The pod carries the propeller shaft of a glider's thruster, flooded with sea water; 40 are needed a year. Measured aft from a seal flange that it must press forward (contact 30 to 34.4 mm across), the 40 mm housing, which is bonded to the glider's anodes, offers a bare M36 × 1 internal thread from 0.5 mm to its end at 13.5 mm. A magnet rotor turns inside, 29 mm across from 1.5 to 31.5 mm, then 13 mm to 40.5 mm, with a set screw at 36.5 mm that must be reached from outside; the 5 mm shaft runs in bearings of 16 × 5 mm from 42.5 mm and 11 × 5 mm from 144.5 mm. A duct with a 22 mm bore slides on from behind, from 149.5 to 109.5 mm, held by two opposite M3 screws at 117.5 mm. Thrust reaches 25 N either way.

All the fits share one axis, so the pod is turned from 6061-T6 and anodised against the sea. Its threads are masked, left bare and greased, so that the housing bonds it to the anodes. Being flooded, it carries no depth pressure.

Its M36 × 1 thread draws the front face onto the seal flange; the collar behind starts at 14 mm, leaving 0.5 mm to the housing so that the flange is clamped first. The magnet room is 30 mm across, 0.5 mm clear of the rotor all round.

Bearing seats of 15.99 and 10.99 mm open towards opposite ends. Their shoulders face outward, so each bearing takes thrust one way. Between them a 9.5 mm bore clears the shaft.

One 4 mm side hole at 36.5 mm floods the room, admits the key for the set screw, and takes a pin spanner. Behind the 40 mm collar the body tapers to 30 mm, then steps to 21.8 mm for the duct, with a cross hole threaded M3.

The model, in build123d:

```python
"""Thruster pod. Its front face, at y = 0, meets the seal flange; the stations given to y() count from 150.5 mm ahead of it."""

import functools
from build123d import *

COLLAR_R = 20
POD_R = 15
POD_END = 300
COLLAR_GROOVE_YS, COLLAR_GROOVE_W = (144.5, 171), 2
POD_Y = 150.5
PROP_BEARING_YS = (193, 295)
HUB_SCREW_Y = 187
FLOOD_HOLE_D, FLOOD_HOLE_DEEP, POD_SPOT_FACE_D, POD_SPOT_FACE_R = 4, 7.5, 6, POD_R - 0.5  # the side hole and its spot face
POD_ROOM_L = 32.5
POD_BORE = 9.5
DUCT_HUB_Y = 260
DUCT_SCREW_Y = 268
UP = (0, 0, 1)
STBD = (-1, 0, 0)
ON_TOP = (Align.CENTER, Align.CENTER, Align.MAX)


def seat(at, way):
    """A place on a face; its z points out of the material."""
    return Location(Plane(origin=at, x_dir=(0, 1, 0) if way[0] else (1, 0, 0), z_dir=way))


def facing(way, level, spots):
    """Seats on one face square to an axis; each spot gives the other two coordinates."""
    axis = [abs(v) for v in way].index(1)
    return [seat((*spot[:axis], level, *spot[axis:]), way) for spot in spots]


def outline(points, radius=0, plane=Plane.XY):
    """A closed outline; a point's third number rounds that corner, radius all the others."""
    with BuildSketch(plane) as sketch:
        flat = [p[:2] for p in points]
        turn = sum(a[0] * b[1] - b[0] * a[1] for a, b in zip(flat, flat[1:] + flat[:1]))
        Polygon(*(flat if turn > 0 else flat[::-1]), align=None)
        for point in points:
            if rounding := point[2] if len(point) > 2 else radius:
                fillet(sketch.vertices().sort_by_distance((*point[:2], 0))[0], rounding)
    return sketch.sketch


def holes(seats, d, depth, over=0):
    with Locations(*(place * Pos(0, 0, over) for place in seats)):
        Cylinder(d / 2, depth + over, align=ON_TOP, mode=Mode.SUBTRACT)


def collar_groove(y):
    return [(COLLAR_R, y), (COLLAR_R - 1, y), (COLLAR_R - 1, y + COLLAR_GROOVE_W), (COLLAR_R, y + COLLAR_GROOVE_W)]


@functools.cache
def make_thruster_pod():
    def y(station):
        return station - POD_Y

    (front, back), large, race = PROP_BEARING_YS, 7.995, 5.495  # M7 seats for a 625 and a 685 bearing
    thread = [(17.3, 0), (17.3, 2.3), (18, 3), (18, 10.5), (17.2, 10.5), (17.2, 14)]  # M36 x 1
    outside = [(COLLAR_R - 1, 14), (COLLAR_R, 15), *collar_groove(y(COLLAR_GROOVE_YS[1])), (COLLAR_R, y(181)), (POD_R, y(190)), (POD_R, y(DUCT_HUB_Y)), (10.9, y(DUCT_HUB_Y)), (10.9, y(POD_END) - 0.6), (10.3, y(POD_END))]
    inside = [(5.8, y(POD_END)), (race, y(POD_END) - 0.3), (race, y(back)), (POD_BORE / 2, y(back)), (POD_BORE / 2, y(front + 5)), (large, y(front + 5)), (large, y(front) + 0.3), (8.3, y(front)), (8.3, POD_ROOM_L), (15, POD_ROOM_L), (15, 0)]
    with BuildPart() as pod:
        revolve(outline(thread + outside + inside), axis=Axis.Y)
        spot_face = facing(STBD, -POD_SPOT_FACE_R, [(y(HUB_SCREW_Y), 0)])
        holes(spot_face, POD_SPOT_FACE_D, 0, over=COLLAR_R - POD_SPOT_FACE_R)
        holes(spot_face, FLOOD_HOLE_D, FLOOD_HOLE_DEEP)  # floods the coupling, and takes a pin spanner
        holes(facing(UP, 11, [(0, y(DUCT_SCREW_Y))]), 3, 22)
    return pod.part


result = make_thruster_pod()
```
